Two thousand times a year, this hollow shaft joins the rotor of a small stepper motor to a lead screw, and passes 135 N either way and up to 0.18 N m. Measured rearward from the front bearing's inner face, the rotor pack begins at 1.5 mm and is 14.5 mm long, and the rear bearing's inner face is at 17.5 mm. Both bearings have an 8 mm bore, are 5 mm wide and measure 10.6 mm over the inner ring; they go on last, each from its own end. The pack is two toothed steel cups bonded on, with a 9.5 mm bore and a flat 4.32 mm from the axis, and an axially magnetised disc between them. The screw's 4.48 mm tail runs right through, with a 6.35 mm shoulder in front and an M4 nut behind that clamp the shaft's ends.

A magnetic shaft would short the disc magnet from cup to cup, so I use stainless 303, which also machines well. It is turned and reamed from bar, the flat is milled, and the seats are ground true to the bore.

The rotor seat is 9.48 mm, with 0.02 mm for adhesive, and a collar of 11.5 mm stops the pack. A flat 4.3 mm from the axis carries the torque, so the bond isn't alone.

The seat's diameter steps down to an 8.005 mm journal at each end. Those steps are the thrust shoulders, and they stay below the 10.6 mm inner rings. Undercuts 0.15 mm deep let the grinding wheel run out and the rings seat squarely. The shaft is 28.1 mm long and ends 0.3 mm past each bearing. The 4.5 mm bore leaves 1.6 mm of wall at the undercuts.

The part in build123d (millimetres):

```python
"""Rotor shaft. Non-magnetic. Each bearing goes on from its own end; z = 0 is the motor's face, 7.75 mm in front of the front bearing's inner face, and z points forward."""

from build123d import *

TAIL_D = 4.5
SHAFT_CHAMFER = 0.3
FRONT_L = 8
STACK_L = 17
CUP_L = 6.5
CUP_BORE = 9.5
MAGNET_T = 1.5
STACK_Y = -FRONT_L - STACK_L / 2  # middle of stator and rotor
ROTOR_HALF = CUP_L + MAGNET_T / 2
MOTOR_BEARING = (8, 16, 5, 10.6)  # 688
JOURNAL_D, SEAT_D, BEARING_W = MOTOR_BEARING[:3]
SHOULDER_L, COLLAR_D, COLLAR_L, SHAFT_OUT = 1.5, 11.5, 1, 0.3
SEAT_PRESS, UNDERCUT_L, UNDERCUT_DEPTH = 0.005, 0.8, 0.15  # bearing seats ground to k5, relieved at their shoulders
BOND_PLAY, FLAT_AT = 0.02, 4.3  # the flat drives the cups
ROTOR_SEAT_D = CUP_BORE - BOND_PLAY
COLLAR_Y = STACK_Y + ROTOR_HALF
FRONT_BEARING_Y, STEP_Y = COLLAR_Y + SHOULDER_L, STACK_Y - ROTOR_HALF - SHOULDER_L
WASHER_Y, REAR_BEARING_Y = FRONT_BEARING_Y + BEARING_W, STEP_Y - BEARING_W
SHAFT_FROM, SHAFT_TO = REAR_BEARING_Y - SHAFT_OUT, WASHER_Y + SHAFT_OUT
UNDERCUTS = [(JOURNAL_D, STEP_Y - UNDERCUT_L), (ROTOR_SEAT_D, COLLAR_Y - UNDERCUT_L), (JOURNAL_D, FRONT_BEARING_Y)]

bore, journal, seat, collar, c = TAIL_D / 2, (JOURNAL_D + SEAT_PRESS) / 2, ROTOR_SEAT_D / 2, COLLAR_D / 2, SHAFT_CHAMFER
with BuildPart() as shaft:
    with BuildSketch(Plane.XZ):
        Polygon((bore, SHAFT_FROM + c), (bore + c, SHAFT_FROM), (journal - c, SHAFT_FROM), (journal, SHAFT_FROM + c), (journal, STEP_Y),
                (seat, STEP_Y), (seat, COLLAR_Y), (collar, COLLAR_Y), (collar, COLLAR_Y + COLLAR_L), (seat, COLLAR_Y + COLLAR_L),
                (seat, FRONT_BEARING_Y), (journal, FRONT_BEARING_Y), (journal, SHAFT_TO - c), (journal - c, SHAFT_TO), (bore + c, SHAFT_TO),
                (bore, SHAFT_TO - c), align=None)
        with Locations(*[(d / 2 - UNDERCUT_DEPTH, y) for d, y in UNDERCUTS]):
            Rectangle(1, UNDERCUT_L, align=Align.MIN, mode=Mode.SUBTRACT)
    revolve(axis=Axis.Z)
    with Locations((FLAT_AT, 0, STEP_Y)):
        Box(CUP_BORE, CUP_BORE, COLLAR_Y - STEP_Y, align=(Align.MIN, Align.CENTER, Align.MIN), mode=Mode.SUBTRACT)

result = shaft.part
```
